In a solder wire feeder, a ball bearing presses the wire against a driven roller. Design the lever that carries the bearing and lets a finger open the nip to thread new wire.

All sizes are from the pivot, a 5 mm shoulder screw with 5.5 mm of length free for the lever. The bearing (5 mm bore) sits on an M5 screw 26 mm below. A coil spring, 5 mm outside, pushes from the right, 46 mm below, with up to 17 N closed and 27 N open; it needs something to centre it. The driven roller's surface is 8 mm to the left at the bearing's height, and it overlaps the lever's plane.

The frame's right wall ends 32.5 mm to the right. It has a notch from 14 to 1.6 mm below the pivot, whose top stops the lever at 6 degrees. The finger works outside that wall. 400 a year, indoors.

The forces all run parallel to one plane, so a flat plate does: 5 mm 6061-T6, laser-cut, then drilled, tapped, tumbled and anodised. It leaves 0.5 mm of play on the pivot's shoulder.

The body is 12 mm wide, which keeps it 2 mm off the driven roller. The pivot hole is reamed to 5.03 mm. The bearing's screw goes into an M5 thread through the full thickness. At the spring's height an M3 thread in the right edge takes a set screw, whose free end centres the spring.

A tab 8 mm high runs out to 62.5 mm from the pivot, 30 mm past the wall, so a fingertip finds it. Lifting it swings the bearing away from the roller, by 26 x sin 6° = 2.7 mm at the stop. The finger needs 27 x 46 / 62.5 = 20 N. At the tab's root, 56.5 mm in, that is 1,130 N mm on 53 mm³, or 21 MPa. The inner corners there have a 3 mm radius.

CAD program (CadQuery, mm):

```python
"""Pinch lever. x points right and z up; the pivot's axis runs along y, at x = 192.5 and z = 191."""

import cadquery as cq

PITCH = {3: 0.5, 4: 0.7, 5: 0.8, 6: 1, 8: 1.25}
TAP_DRILL = {3: 2.5, 4: 3.3, 5: 4.2, 6: 5, 8: 6.8}
POINT = 0.3  # a 118 degree drill's point over its diameter

PAD_Z = 5
Z_DRIVE_BOTTOM = -3
BACK_Y = (56, 56 + PAD_Z - Z_DRIVE_BOTTOM)
FEED_FACE = BACK_Y[1]
ROLLER_AT = (176.5, 165)
ROLLER_D = 16
PINCH_BEARING = (5, 16, 5)  # 625
LEVER_X = ROLLER_AT[0] + (ROLLER_D + PINCH_BEARING[1]) / 2
LEVER_PIVOT = 191
LEVER_TAIL = 145
LEVER_W = 12
LEVER_T = 5
TAB_Z, TAB_END = (178, 186), 255  # a finger lifts it to open the nip
PIVOT_SPACER = 4
LEVER_Y = FEED_FACE - PIVOT_SPACER - LEVER_T - 0.05
FEED_SPRING_AT = (LEVER_X + LEVER_W / 2, LEVER_Y + LEVER_T / 2, LEVER_TAIL)
PINCH_SCREW_D = 5
LEVER_SPIGOT_D, LEVER_SPIGOT_LENGTH = 3, 10

left, right = LEVER_X - LEVER_W / 2, LEVER_X + LEVER_W / 2
top = LEVER_PIVOT + LEVER_W / 2

part = (
    cq.Workplane("XZ", origin=(0, LEVER_Y + LEVER_T, 0))
    .moveTo(left, LEVER_TAIL - 5)
    .lineTo(right, LEVER_TAIL - 5)
    .lineTo(right, TAB_Z[0])
    .lineTo(TAB_END, TAB_Z[0])
    .lineTo(TAB_END, TAB_Z[1])
    .lineTo(right, TAB_Z[1])
    .lineTo(right, LEVER_PIVOT)
    .threePointArc((LEVER_X, top), (left, LEVER_PIVOT))
    .close()
    .extrude(LEVER_T)
)
part = part.edges("|Y and <Z").fillet(2)
part = (
    part.edges("|Y")
    .edges(cq.selectors.BoxSelector(
        (right - 1, LEVER_Y - 1, TAB_Z[0] - 1),
        (TAB_END + 1, LEVER_Y + LEVER_T + 1, TAB_Z[1] + 1),
    ))
    .fillet(3)
)

# pinch screw's thread and the reamed pivot
part = part.faces("<Y").workplane(origin=(LEVER_X, LEVER_Y, ROLLER_AT[1])).hole(PINCH_SCREW_D)
part = part.faces("<Y").workplane(origin=(LEVER_X, LEVER_Y, LEVER_PIVOT)).hole(5.03)

# blind thread for the spring's spigot, which stands 5 out of the lever
r, core = LEVER_SPIGOT_D / 2, TAP_DRILL[LEVER_SPIGOT_D]
depth = LEVER_SPIGOT_LENGTH + 2 * PITCH[LEVER_SPIGOT_D]
end = depth + 2 * PITCH[LEVER_SPIGOT_D]
spigot_bore = (
    cq.Workplane("XY", origin=(FEED_SPRING_AT[0] + 5, *FEED_SPRING_AT[1:]))
    .polyline([(0, 0), (0, r), (-depth, r), (-depth, core / 2), (-end, core / 2), (-end - POINT * core, 0)])
    .close()
    .revolve(360, (0, 0), (1, 0))
)

result = part.cut(spigot_bore)
```
